- Job: vertical spindle from which a lifting arm's tool hangs and turns by hand.
- Datum: lower face of its flange; heights go up.
- Below: a 7.5 mm brake disc with a 60 mm bore, then the tool's flange, 120 mm across, with a 60 mm recess 5 mm deep. Both have four 11 mm holes at ±33 mm.
- Housing: starts at 16 mm, ends at 100 mm.
- Seal lip: 60 mm diameter, between 16 and 24 mm.
- Two taper bearings 30208 (40 mm bore, corner 1.5 mm), back to back; their backs at 28 and 78.75 mm. The upper one sets the preload, by a KM8 nut (M40 x 1.5) and tab washer.
- An 18 mm hose sleeve passes down the middle.
- Load: 0.35 kN·m of tilt and about 1 kN of weight.
- Dust and coolant mist outside.
- 60 a year.

First, the stress: a 40 mm journal with a 22 mm bore sees 350,000 / 5,710 = 61 MPa. C45 carries that easily, so alloy steel isn't needed. I turn spindle and flange from one bar, which avoids a weld that the tool would hang from, and grind the journal.

The flange is 120 mm across and 14 mm thick, with four M10 threads right through. Its 59.6 mm pilot is 11.5 mm long, so it passes the disc and centres the tool's flange by 4 mm.

Above the flange follow a 60 mm land for the seal and a 54 mm shoulder at 28 mm. The journal is 0.03 mm over size for the lower bearing and only 0.012 mm over for the upper one, so the nut can still move that ring. The fillet at the shoulder is 1.5 mm, the most that the bearing's corner allows.

The thread ends at 92 mm, inside the housing. A 6 mm keyway holds the tab washer, and the 22 mm bore leaves 2 mm round the sleeve.

The part in CadQuery (millimetres):

```python
"""Wrist spindle."""

import math
import cadquery as cq

PRESS = 0.03  # interference of bearing rings, on the diameter
PUSH = 0.012  # of the ring that a locknut must still move
CUT_PLAY = 0.4  # play in a laser-cut hole
LEAD_IN = 1


class WRIST_BEARING:
    name = "30208"
    bore, width, cone, corner = 40, 19.75, 18, 1.5


class WRIST_SEAL:
    d, width = 60, 8


class WRIST_NUT:  # slotted nut DIN 981, tab washer DIN 5406
    pitch, width, washer, tab, key_depth = 1.5, 9, 1.25, 6, 2.5


SEAL_GAP, SHOULDER, THREAD_PAST = 4, 14, 3  # seal to bearing; shoulders, on the diameter; thread beyond the nut
PILOT_D, PILOT_H = 60, 4  # centres the flange that the spindle carries


class WRIST:
    bearing, seal, nut = WRIST_BEARING, WRIST_SEAL, WRIST_NUT
    top_cup, bore, flange_d, flange_t, gap = 43, 22, 120, 14, 2
    screw, screws = 10, (66, 66)


DISC_T = 7.5


def chamfered(points):
    """A turned outline of (radius, z); a corner's third number is its chamfer."""
    out = []
    for k, point in enumerate(points):
        if len(point) == 2:
            out.append(point)
            continue
        for other in (points[k - 1], points[(k + 1) % len(points)]):
            share = point[2] / math.dist(point[:2], other[:2])
            out.append((point[0] + (other[0] - point[0]) * share, point[1] + (other[1] - point[1]) * share))
    return out


def half_section(points):
    return cq.Workplane("XZ").polyline(chamfered(points)).close()


def spindle_thread(nut, seat):
    """Along a spindle: where the relief starts, where the thread starts, and its end; the nut's washer lies at seat."""
    return seat - 2 * nut.pitch + 1, seat + 1, seat + nut.washer + nut.width + THREAD_PAST


def journal_rounds(bearing, nut, shoulder_z, seat_z):
    """The two ground diameters, each with its ends."""
    step = shoulder_z + bearing.cone
    return (bearing.bore + PRESS, shoulder_z, step), (bearing.bore + PUSH, step, spindle_thread(nut, seat_z)[0])


def spindle_profile(bearing, seal, nut, bore, flange_d, flange_t, pilot_d, pilot_h, shoulder_z, seat_z):
    """z = 0 is the flange's outer face; the journal points to +z. The first bearing is pressed on; the second has a light fit, for the nut to set it."""
    (tight, _, step), (easy, _, _) = journal_rounds(bearing, nut, shoulder_z, seat_z)
    relief, start, end = spindle_thread(nut, seat_z)
    root, land_end, rim = bearing.bore / 2 - 0.8 * nut.pitch, shoulder_z - SEAL_GAP + 1, [LEAD_IN] * (flange_d > seal.d)
    return [(bore / 2, -pilot_h, LEAD_IN), (pilot_d / 2, -pilot_h, LEAD_IN), (pilot_d / 2, 0), (flange_d / 2, 0, LEAD_IN), (flange_d / 2, flange_t, *rim), (seal.d / 2, flange_t),
            (seal.d / 2, land_end, 1.5), ((bearing.bore + SHOULDER) / 2, land_end), ((bearing.bore + SHOULDER) / 2, shoulder_z), (tight / 2, shoulder_z),
            (tight / 2, step), (easy / 2, step), (easy / 2, relief), (root, relief), (root, start), (bearing.bore / 2, start), (bearing.bore / 2, end, nut.pitch), (bore / 2, end, LEAD_IN)]


def round_shoulder(spindle, bearing, shoulder_z):
    """The largest radius that the bearing's corner allows."""
    radius = (bearing.bore + PRESS) / 2
    return (
        spindle.edges("%CIRCLE")
        .filter(lambda e: abs(e.radius() - radius) < 1e-3 and abs(e.Center().z - shoulder_z) < 1e-3)
        .fillet(bearing.corner)
    )


def keyway_of(bearing, nut, seat_z):
    """For the tab washer: the x of its floor, and the centre of its round end."""
    return bearing.bore / 2 - nut.key_depth, seat_z - 0.5


def keyway(bearing, nut, seat_z):
    floor, start = keyway_of(bearing, nut, seat_z)
    return (
        cq.Workplane("YZ", origin=(floor, 0, 0))
        .center(0, start + 20)
        .slot2D(40 + nut.tab, nut.tab, 90)
        .extrude(nut.key_depth + 1)
    )


def low_cone(swivel):
    return swivel.seal.width + SEAL_GAP


def shoulder_of(swivel):
    return swivel.flange_t + swivel.gap + low_cone(swivel)


def nut_seat(swivel):
    """From the spindle's flange face to the back of the upper bearing."""
    return swivel.flange_t + swivel.gap + swivel.top_cup + swivel.bearing.width


def hanging_spindle_profile(swivel):
    return spindle_profile(swivel.bearing, swivel.seal, swivel.nut, swivel.bore, swivel.flange_d, swivel.flange_t, PILOT_D - CUT_PLAY, DISC_T + PILOT_H, shoulder_of(swivel), nut_seat(swivel))


def hanging_spindle_holes(swivel):
    return cq.Workplane("XY").rarray(*swivel.screws, 2, 2).circle(swivel.screw / 2).extrude(swivel.flange_t)


swivel = WRIST

spindle = half_section(hanging_spindle_profile(swivel)).revolve(360, (0, 0, 0), (0, 1, 0))
spindle = round_shoulder(spindle, swivel.bearing, shoulder_of(swivel))
spindle = spindle.cut(keyway(swivel.bearing, swivel.nut, nut_seat(swivel)))
spindle = spindle.cut(hanging_spindle_holes(swivel))

result = spindle
```
